In a robot's screwdriving head, three blocks stand above each other on one line, with a coil spring between each pair. A rod keeps the springs straight and stops the blocks from being pushed apart.

Heights in mm from the top of the lowest block:
- Nozzle block, −23 to 0: bore 6.4. It slides up 10.
- Driver clamp, 39 to 65: bore 6.1 up to 51, wider above for the spring. An M4 set screw from the side holds the rod here.
- Stop block, 84 to 92: bore 6.4. The rod slides up through it by 14.
- Springs: 7.0 and 7.3 inside.
- At rest, the rod's ends must catch the lowest block's underside and the stop block's top; the upper end holds 25 N.
- The rod must go in from above after the lower two blocks are fitted.
- 60 a year, unlubricated.

A plain rod meets all of this, provided its ends can be widened after it has gone in. It is 6 mm thick: a close fit in the clamp's 6.1 mm bore, 0.4 mm free in the two sliding bores, and at least 1 mm smaller than the springs.

Its length is the stack at rest, from −23 to 92: 115 mm. Each end is tapped M4, 9 mm deep, for a short screw with a 9 mm washer. The washers can't pass the 6.4 mm bores, so they set where the driver and the nozzle come to rest.

Round the thread 1 mm of wall is left, an area of 15.7 mm², so 25 N gives 1.6 MPa.

Ground 303 stainless bar comes with a smooth surface and doesn't rust without oil. The lathe only faces, chamfers and taps the ends, and the sliding surface stays as bought.

CAD program (OpenSCAD, mm):

```openscad
// Guide rod.

$fn = 96;

PITCH = 0.7;  // ISO metric coarse, M4
POINT = 0.3;  // height of a drill's point, in diameters

UPRIGHT_TOP = 84;
HOLDER_H = 23;
GUIDE_D = 6;
STOP_BLOCK_T = 8;
EDGE = GUIDE_D / 16;  // chamfer at each end
TAP_D = 4;
TAP_DEPTH = 9;

top = UPRIGHT_TOP + STOP_BLOCK_T;
eps = 0.01;

// A tapped hole and the drill ahead of it, below its mouth at z = 0.
module tap(size, depth) {
    core = size - PITCH;
    drilled = depth + 2 * PITCH;
    rotate_extrude()
        polygon([
            [0, eps],
            [size / 2, eps],
            [size / 2, -depth],
            [core / 2, -depth],
            [core / 2, -drilled],
            [0, -drilled - POINT * core]
        ]);
}

// A rod along Z with both ends chamfered.
module rod(d, start, end, edge) {
    rotate_extrude()
        polygon([
            [0, start],
            [d / 2 - edge, start],
            [d / 2, start + edge],
            [d / 2, end - edge],
            [d / 2 - edge, end],
            [0, end]
        ]);
}

difference() {
    rod(GUIDE_D, -HOLDER_H, top, EDGE);
    translate([0, 0, -HOLDER_H]) mirror([0, 0, 1]) tap(TAP_D, TAP_DEPTH);
    translate([0, 0, top]) tap(TAP_D, TAP_DEPTH);
}
```
